- Closes the open side of a toy robot's hollow leg, on the side that faces the other leg.
- Datum: bottom of the leg, middle of its depth.
- The leg is a channel of 0.25 mm sheet, 49 high and 27.5 deep outside. From each of its two free edges, tabs 4 wide stick out at heights 7.4 and 37.2, to be folded over this part.
- Below is the foot's top, 0.25 thick; above, the torso's floor, 0.5 thick. Each has slots of 3.25 × 0.5 at ±8 from the middle, in the plane of this part.
- A steel strip swings inside the leg, 1.75 from the channel's free edges.
- Load: a share of the toy's 1 N, and the squeeze of a hand.
- 4,000 a year; coloured, indoors.

This is a flat panel that must hold the channel square and help tie foot to torso. It is laser cut from 0.25 mm DC01 and folded, which costs no die.

The panel is 49 mm high. Four lips are bent up along its long edges and run outside the channel's walls with a 0.15 mm gap. They reach 3.7 mm, so a squeezed leg cannot spread open. Putting them outside also leaves the inside free for the moving strip.

Four notches, 4.25 mm wide, let the channel's tabs through, and the lips stop short of them. Two tabs at each end, 3 mm wide, pass through foot and floor and are folded there. The upper ones are longer, because the floor is twice as thick as the foot.

The part in build123d (millimetres):

```python
"""Leg cover."""

from math import acos, atan2, cos, degrees, hypot, radians, sin, tan
from build123d import *

TIN = 0.25
BEND = 0.25  # inside radius of lips and folds
FOLD = 0.125  # inside radius of tabs that are folded after fitting
PLAY = 0.125  # between a tab and each side of its slot
LIP_GAP = 0.15  # between a lip and the wall that it embraces
TAB_W, TAB_REACH, TAB_CORNER = 3, 2, 0.6
FOOT_TOP = 8
FLOOR_TOP = 57.5
FLOOR_T = 0.5  # the floor carries the motor against the hand on the key
LEG_D = 27.5
LEG_H = FLOOR_TOP - FLOOR_T - FOOT_TOP
LEG_TAB_Y = 8  # tabs through floor and foot
CLASP_W, CLASP_Z = 4, (7.4, 37.2)  # tabs of the channel round the cover
LEG_LIP, LEG_LIP_Z = 3.7, ((0, 5), (9.8, 34.6))
LIP_CORNER = 0.8
X, Y, Z = Vector(1, 0, 0), Vector(0, 1, 0), Vector(0, 0, 1)
SIDES = (1, -1)


def radial(radius, angle):
    return Vector(radius * cos(radians(angle)), radius * sin(radians(angle)))


def outline(corners):
    """A face through corners (x, y) or (x, y, radius)."""
    points, turns = [Vector(c[0], c[1]) for c in corners], []
    for k, corner in enumerate(corners):
        here, radius = points[k], corner[2] if len(corner) > 2 else 0
        back, on = (points[k - 1] - here).normalized(), (points[(k + 1) % len(points)] - here).normalized()
        half = acos(back.dot(on)) / 2
        crest = here + (back + on).normalized() * radius * (1 / sin(half) - 1) if radius else None
        turns.append((here + back * radius / tan(half), crest, here + on * radius / tan(half)))
    edges = []
    for (start, crest, end), following in zip(turns, turns[1:] + turns[:1]):
        if crest is not None:
            edges.append(Edge.make_three_point_arc(start, crest, end))
        if (following[0] - end).length > 1e-6:
            edges.append(Edge.make_line(end, following[0]))
    face = Face(Wire(edges))
    return face if face.normal_at().Z > 0 else -face


def bent(points, t=TIN, r=BEND):
    """The section of sheet t thick whose middle follows points, bent at inside radius r."""
    points = [Vector(*p) for p in points]
    ways = [(b - a).normalized() for a, b in zip(points, points[1:])]
    faces = {1: [], -1: []}
    for point, before, after in zip(points, ways[:1] + ways, ways + ways[-1:]):
        mitre = Z.cross(before + after) / (1 + before.dot(after))
        turn = before.cross(after).Z
        for side in SIDES:
            spot = point + mitre * (side * t / 2)
            faces[side].append((spot.X, spot.Y, 0 if abs(turn) < 1e-9 else r if turn * side > 0 else r + t))
    return outline(faces[1] + faces[-1][::-1])


def tab_length(through=TIN, reach=TAB_REACH, angle=90, t=TIN, r=FOLD):
    """A tab's length while it is still straight."""
    return through + t / 2 + reach - (r + t / 2) * (2 * tan(radians(angle) / 2) - radians(angle))


def tab(at, out, over, folded, width=TAB_W, through=TIN, reach=TAB_REACH, angle=90, t=TIN, r=FOLD, corner=TAB_CORNER):
    """A tab that leaves a sheet's edge along out, passes through another piece and is folded toward over."""
    knee = Vector(through + t / 2, 0)
    if folded:
        tip = knee + radial(reach, angle)
        path = [(-t, 0), (knee.X, 0), (tip.X, tip.Y)]
    else:
        tip = Vector(tab_length(through, reach, angle, t, r), 0)
        path = [(-t, 0), (tip.X, 0)]
    with BuildPart() as strip:
        extrude(bent(path, t, r), width / 2, both=True)
        if corner:
            ends = [e for e in strip.edges() if abs(e.length - t) < 1e-6 and hypot(e.center().X - tip.X, e.center().Y - tip.Y) < 1e-4]
            fillet(ends, corner)
    return Plane(at, x_dir=out, z_dir=out.cross(over)) * strip.part


def lip(at, out, over, width, height, corner=LIP_CORNER, t=TIN):
    """A lip bent up square at a sheet's edge; height counts from the sheet's outer face."""
    return tab(at, out, over, True, width, BEND, height - t / 2, t=t, r=BEND, corner=corner)


def notch(at, inward, width, depth=2):
    """The cut in a sheet's edge that lets a tab pass."""
    with BuildSketch() as gap:
        with Locations(Location(at + inward * (TIN / 2 + PLAY), degrees(atan2(inward.Y, inward.X)))):
            Rectangle(depth, width, align=(Align.MAX, Align.CENTER))
    return gap.sketch


LEG_ENDS = [(0, -1, TIN), (LEG_H, 1, FLOOR_T)]  # level, way, and the sheet that the tabs pass
LEG_COVER_D = LEG_D + 2 * (LIP_GAP - BEND)  # flat between the lips
folded = True

with BuildPart() as cover:
    with BuildSketch(Plane.YZ):
        Rectangle(LEG_COVER_D, LEG_H, align=(Align.CENTER, Align.MIN))
        for side in SIDES:
            for z in CLASP_Z:
                add(notch(Vector(side * (LEG_D - TIN) / 2, z), X * -side, CLASP_W + 2 * PLAY), mode=Mode.SUBTRACT)
    extrude(amount=-TIN)
    for side in SIDES:
        for low, high in LEG_LIP_Z:
            add(lip((-TIN / 2, side * LEG_COVER_D / 2, (low + high) / 2), Y * side, X, high - low, LEG_LIP))
        for z, way, sheet in LEG_ENDS:
            add(tab((-TIN / 2, side * LEG_TAB_Y, z), Z * way, -X, folded, through=sheet))

result = cover.part
```
